A pallet robot looks ahead through two upright slots in its front panel. This bracket holds one camera behind a slot and also anchors the panel.

Datum: slot centre, on the panel's inner face.
- Camera: 26 × 102 mm, 80 g, with M3 threads in its front 46 mm above and below centre. Its 21 × 77 mm nose reaches forward into the panel's slot.
- The panel lies flat against the bracket. Its M4 screws enter 37 mm outboard and 52 mm up, and 52 mm inboard and 1 mm up. The other side of the robot is mirrored.
- The chassis's top plate, 6 mm thick, ends 4 mm behind the panel. Its underside is 79 mm up, and its edge runs from 31 mm inboard to 52 mm outboard. The bracket is welded to it.
- The panel's inside bend begins 81 mm up.
- 100 a year.

Left and right differ only in which way the panel screws are offset. I drill both patterns, four M4 threads in all, so that one symmetrical plate serves both sides.

It is laser-cut from 4 mm S235. That fills the gap between the top plate's edge and the panel, and gives M4 a full diameter of thread. The plate stops 81 mm up, where the panel's bend begins. It therefore overlaps the top plate's edge by 2 mm in height, along 76 mm for the weld.

The 23 × 79 mm slot leaves 1 mm round the camera's nose. The camera's M3 screws come from the front and are countersunk, because the panel has to lie flat over them. The outline narrows below the screws, where it only has to surround the slot and the lower camera screw.

CAD program (OpenSCAD, mm):

```openscad
// Camera plate. The origin is the slot's centre on the plate's rear face, 4 mm behind the panel's inner face; y points up, z forward.

$fn = 96;

DECK_Z = 250;
SKIN = 3;
SKIN_R = 4;
// from the robot's middle, and above the ground; so are CAMERA_X and CAMERA_Z
PANEL_SCREW = [204, 214];
PANEL_LOW_SCREW = [115, 163];
CAMERA_X = 167;
CAMERA_Z = 162;
CAMERA_SLOT = [22, 78];
CAMERA_PITCH = 92;
FRAME_TOP = DECK_Z - SKIN;
NOSE_PLATE_T = 4;
CLEARANCE = 3.4;
SUNK_HEAD = 2.24 * 3;  // ISO 10642
SIDES = [-1, 1];
eps = 0.01;

NOSE_PLATE_TOP = FRAME_TOP - SKIN_R;  // clear of the panel's bend

upper = [PANEL_SCREW.x - CAMERA_X, PANEL_SCREW.y - CAMERA_Z];
lower = [CAMERA_X - PANEL_LOW_SCREW.x, PANEL_LOW_SCREW.y - CAMERA_Z];

// An outline from its half at +x.
function mirrored(half) =
    concat(half, [for (i = [len(half) - 1 : -1 : 0]) [-half[i].x, half[i].y]]);

module rounded_rectangle(size, r) {
    offset(r = r)
        square([size.x - 2 * r, size.y - 2 * r], center = true);
}

// A countersunk through hole, from the face at z = 0 down.
module countersunk(d, head, depth) {
    sink = (head - d) / 2;
    translate([0, 0, -depth - eps])
        cylinder(d = d, h = depth + 2 * eps);
    translate([0, 0, -sink])
        cylinder(r1 = d / 2, r2 = head / 2 + eps, h = sink + eps);
}

module outline() {
    difference() {
        polygon(mirrored([
            [20, -53],
            [lower.x + 7, -12],
            [lower.x + 7, 10],
            [upper.x + 8, 24],
            [upper.x + 8, NOSE_PLATE_TOP - CAMERA_Z]
        ]));
        rounded_rectangle([CAMERA_SLOT.x + 1, CAMERA_SLOT.y + 1], 8);
        for (s = SIDES, p = [upper, lower])
            translate([s * p.x, p.y])
                circle(d = 4);
    }
}

module plate() {
    difference() {
        linear_extrude(height = NOSE_PLATE_T)
            outline();
        for (s = SIDES)
            translate([0, s * CAMERA_PITCH / 2, NOSE_PLATE_T])
                countersunk(CLEARANCE, SUNK_HEAD, NOSE_PLATE_T);
    }
}

plate();
```
